To take off a mower's drive wheel, the owner reaches the axle nut through a hole in the wheel cover. Something has to close that hole and keep grass out.

- The hole is 26 mm across in a wall 2.4 mm thick, open behind.
- Round it the cover is flat out to 42 mm across.
- The end of the axle lies 22 mm below the cover's outer face.
- The mower's flank stands 2 mm outside that face, and nothing on the wheel may pass it.
- It goes on by hand, stays on over rough ground, and comes off again for service without damage.
- Sun, water and mud.
- Needed: 40,000 a year.

A snap fit needs no screw, and no tool to put it on, so the part is one round moulding in polypropylene, which stands repeated bending.

Six fingers, 25.9 mm across, slide into the 26 mm hole. Their bead is 26.4 mm across, so each finger bends inward by 0.2 mm in passing. PP recovers from that. The bead starts 2.55 mm below the flange and slopes outward at 45°. It meets the hole's edge at 2.6 mm, which leaves the 2.4 mm wall 0.2 mm of play. Below the bead the fingers taper to 25.3 mm and find the hole by themselves. They are 1 mm thick at the flange, 1.2 mm at the bead and 0.65 mm at the end.

With a closed skirt and a square-edged bead of 26.9 mm the cap would not go on by hand. A ring of 11 mm² section would have to shrink by 0.9 mm, and at 3.3% PP is stressed to about 25 MPa: 275 N round the ring, 2π × 275 = 1,730 N against the hole, and with the 14° taper and a friction of 0.3 a push of about 1,000 N. Nor would the square edge let the bead slide back out, and a plain flange would give a screwdriver no hold.

So wide gaps up to the flange leave only six fingers of the skirt, 5 mm wide and 1 mm thick. Each bends by 0.2 mm at 2.8 mm from the flange, a strain of 1.5 × 1 × 0.2 / 2.8² = 3.8%. At about 27 MPa that takes 27 × 5 × 1² / (6 × 2.8) = 8 N a finger, 48 N for all six, and the push falls to about 30 N. Against a straight pull the 45° edge holds with 48 × (1 + 0.3) / (1 - 0.3) = 90 N, ample on rough ground for a cap of 1.3 g. The flange has a notch under its edge, 6 mm wide, 1 mm high and 1.5 mm deep, to prise it by. The bevel leaves a roof of 0.8 mm over the blade's tip, and behind the notch 1 mm of flange still covers the gap. That the cap can be prised off unharmed is to be tested.

The flange is 31 mm across and covers the gap. At 1.8 mm thick it stays inside the flank, and its edge is bevelled. The fingers end 5.3 mm deep, 16.7 mm short of the axle.

The bead is an undercut on the outside, so the mould forms it with a split ring.

The model, in build123d:

```python
"""Hub cap. It lies on the wheel cover at z = 0, and its bead snaps in behind."""

from build123d import *

THIN_WALL = 2.4
HUB_CAP_D, HUB_HOLE_D = 31, 26
FINGERS, FINGER_W, FINGER_T, FINGER_L = 6, 5, 1, 5.3
NOTCH_W, NOTCH_H, NOTCH_DEPTH = 6, 1, 1.5

r = HUB_HOLE_D / 2 - 0.05
with BuildPart() as cap:
    with BuildSketch(Plane.XZ):
        bead = (r, 0), (r, -THIN_WALL - 0.15), (r + 0.25, -THIN_WALL - 0.4), (r + 0.25, -THIN_WALL - 0.7), (r - 0.3, -FINGER_L), (r - FINGER_T + 0.05, -FINGER_L), (r - FINGER_T, 0)
        Polygon((0, 1.8), (HUB_CAP_D / 2 - 1.2, 1.8), (HUB_CAP_D / 2, 0), *bead, (0, 0), align=None)
    revolve(axis=Axis.Z)
    # Gaps up to the flange part the skirt into fingers
    with BuildSketch():
        Circle(r + 1)
        with PolarLocations(0, FINGERS // 2, angular_range=180):
            Rectangle(3 * r, FINGER_W, mode=Mode.SUBTRACT)
    extrude(amount=-FINGER_L - 1, mode=Mode.SUBTRACT)
    # Notch under the flange's edge, for a screwdriver
    with Locations((HUB_CAP_D / 2, 0, 0)):
        Box(2 * NOTCH_DEPTH, NOTCH_W, 2 * NOTCH_H, mode=Mode.SUBTRACT)

result = cap.part
```
